- Hood over a linear module's carriage; keeps dirt off the arch of its sealing strip.
- Datum: carriage's middle, heights above the module's top face.
- Six load pads, 12.5 × 17 mm, at x 26 to 38.5 either side and y 0, ±37.5, end at height 14. Only they may touch the load.
- M3 threads at x ±32.5, y ±18.75, in bars at height 8.
- The strip's arch, 50 wide, peaks at 9.65 and is flat again at y ±64.
- Grease nipples on the right and a sensor flag on the left, within y ±8.5 and up to height 9, must stay reachable.
- At y ±64.5 it carries a 51 × 6 mm shoe, 2.9 mm thick and about 0.4 mm clear of the strip, ceiling at height 3.5. Its two holes, 36 mm apart, are 2.4 mm wide, and 3.8 mm in the lowest 1.1 mm.
- Wiped clean; no load.
- 600 a year.

The hood has to reach past the strip's arch, so it is 135 mm long. Its ends narrow to 65 mm and slope down, as only the strip needs room there.

With six windows, screw wells and pegs in one thin shell, milling would take long for each of 600 a year. I mould it in ABS with 1.8 mm walls and 1° of draft.

The roof ends at height 13.5, so the load rests on the pads and never on plastic. The windows leave 0.2 mm round each pad. Under the roof the strip has about 2 mm.

Screw heads sit in wells on 2 mm floors, on the carriage's bars. A notch in each side opens to the nipples and the flag.

Each shoe hangs on two 2 mm pegs that are heat-staked after moulding. That saves screws in a place only 3 mm high, but a worn shoe means a new cover.

The part in build123d (millimetres):

```python
"""Carriage cover, drawn with z up from the module's underside; the module's top face is at z = 64."""

import math
from build123d import *

CLEAR = {2: 2.4, 3: 3.4, 4: 4.5, 5: 5.5, 6: 6.6}
CBORE = {3: 6, 4: 7.5, 5: 9.5, 6: 11}
PAD_X, PAD_PITCH, PAD_L, PAD_IN, PAD_OUT, PAD_Z = 32.5, 37.5, 17, 26, 38.5, 78
COVER_SCREWS = [(x, y * PAD_PITCH / 2) for x in (-PAD_X, PAD_X) for y in (-1, 1)]
BAR_Z = 72
COVER_L, COVER_W, COVER_FLAT, COVER_NOSE_W, COVER_R = 135, 82, 95, 65, 4
COVER_Z, COVER_NOSE_Z, COVER_WALL, COVER_PLAY = (65.5, 77.5), 71.5, 1.8, 0.2
COVER_BOSS, COVER_SEAT_Z, NOTCH_L, NOTCH_Z = 9, 74, 18.5, 73.5
DRAFT = 1
SHUT_DRAFT = 3
SHOE_W, SHOE_L, SHOE_Z = 51, 6, (64.6, 67.5)
SHOE_Y = (COVER_L - SHOE_L) / 2
PEG_X, PEG_D, PEG_L, PEG_BOSS, PEG_HEAD, PEG_HEAD_T = 18, 2, 1.8, 3, 3.6, 0.8  # heat-staked
UP = (0, 0, 1)
DOWN = (0, 0, -1)
RIGHT = (1, 0, 0)
BACK = (0, 1, 0)
ABOVE, BELOW = (Align.CENTER, Align.CENTER, Align.MIN), (Align.CENTER, Align.CENTER, Align.MAX)
CUT = Mode.SUBTRACT


def at(point, axis=UP):
    """A place whose z points along axis."""
    return Location(Plane(origin=point, x_dir=BACK if axis[0] else RIGHT, z_dir=axis))


def about(width, middle=0):
    return middle - width / 2, middle + width / 2


def plate(xs, ys, zs, r=0, taper=0, mode=Mode.ADD):
    """A rectangle extruded upward, with round corners or draft."""
    with BuildSketch(Plane.XY.offset(zs[0])) as outline:
        with Locations((sum(xs) / 2, sum(ys) / 2)):
            Rectangle(abs(xs[1] - xs[0]), abs(ys[1] - ys[0]))
        if r:
            fillet(outline.vertices(), r)
    extrude(outline.sketch, amount=zs[1] - zs[0], taper=taper, mode=mode)


def rod(d, z0, z1, mode=Mode.ADD):
    with Locations((0, 0, z0)):
        Cylinder(d / 2, z1 - z0, align=ABOVE, mode=mode)


def drafted(points, d, z0, z1, mode=Mode.ADD, angle=DRAFT):
    """Moulded bosses or holes, d across at z0 and widening upward."""
    with Locations(*[(x, y, z0) for x, y in points]):
        Cone(d / 2, d / 2 + (z1 - z0) * math.tan(math.radians(angle)), z1 - z0, align=ABOVE, mode=mode)


def holes(points, face, d, depth, lead_in=0):
    """Holes into a face that looks along face."""
    with Locations(*[at(p, face) for p in points]):
        Cylinder(d / 2, depth, align=BELOW, mode=CUT)
        if lead_in:
            Cone(d / 2, d / 2 + lead_in, lead_in, align=BELOW, mode=CUT)


def cover_form(inset):
    """The carriage cover's outside, or its inside if inset by the wall."""
    side, nose, flat, end = COVER_W / 2, COVER_NOSE_W / 2, COVER_FLAT / 2, COVER_L / 2
    half = [(nose, -end), (side, -flat), (side, flat), (nose, end)]
    roof = [(end, COVER_Z[0]), (end, COVER_NOSE_Z - inset), (flat, COVER_Z[1] - inset)]
    with BuildPart() as part:
        with BuildSketch(Plane.XY.offset(COVER_Z[0])) as plan:
            Polygon(*half, *[(-x, -y) for x, y in half], align=None)
            fillet(plan.vertices(), COVER_R)
            if inset:
                offset(amount=-inset)
        extrude(amount=PAD_Z - COVER_Z[0], taper=DRAFT)
        with BuildSketch(Plane.YZ):
            Polygon(*roof, *[(-y, z) for y, z in reversed(roof)], align=None)
        extrude(amount=COVER_W, both=True, mode=Mode.INTERSECT)
    return part.part


def carriage_cover_outside():
    with BuildPart() as part:
        add(cover_form(0))
        drafted(COVER_SCREWS, CBORE[3], COVER_SEAT_Z, COVER_Z[1], CUT)
    return part.part


staked = True

pegs = [(x, y) for x in (-PEG_X, PEG_X) for y in (-SHOE_Y, SHOE_Y)]
with BuildPart() as room:
    add(cover_form(COVER_WALL))
    drafted(COVER_SCREWS, COVER_BOSS, BAR_Z, COVER_Z[1], CUT)
    drafted(pegs, PEG_BOSS, SHOE_Z[1], COVER_Z[1], CUT)
with BuildPart() as part:
    add(carriage_cover_outside())
    add(room.part, mode=CUT)
    holes([(x, y, BAR_Z) for x, y in COVER_SCREWS], DOWN, CLEAR[3], COVER_SEAT_Z - BAR_Z)
    for side in (-1, 1):
        for y in (-PAD_PITCH, 0, PAD_PITCH):
            plate((side * (PAD_IN - COVER_PLAY), side * (PAD_OUT + COVER_PLAY)), about(PAD_L + 2 * COVER_PLAY, y), (COVER_Z[1] - COVER_WALL, PAD_Z), taper=DRAFT, mode=CUT)
        plate((side * PAD_OUT, side * COVER_W), about(NOTCH_L), (COVER_Z[0], NOTCH_Z), taper=SHUT_DRAFT, mode=CUT)
        plate(about(SHOE_W + 4 * COVER_PLAY), about(2 * SHOE_L, side * SHOE_Y), (COVER_Z[0], SHOE_Z[1]), taper=DRAFT, mode=CUT)
    with Locations(*pegs):
        neck = SHOE_Z[1] - PEG_L
        rod(PEG_D, neck, SHOE_Z[1])
        if staked:
            rod(PEG_HEAD, neck - PEG_HEAD_T, neck)
        else:
            rod(PEG_D, neck - PEG_HEAD_T * (PEG_HEAD / PEG_D) ** 2, neck)

result = part.part
```
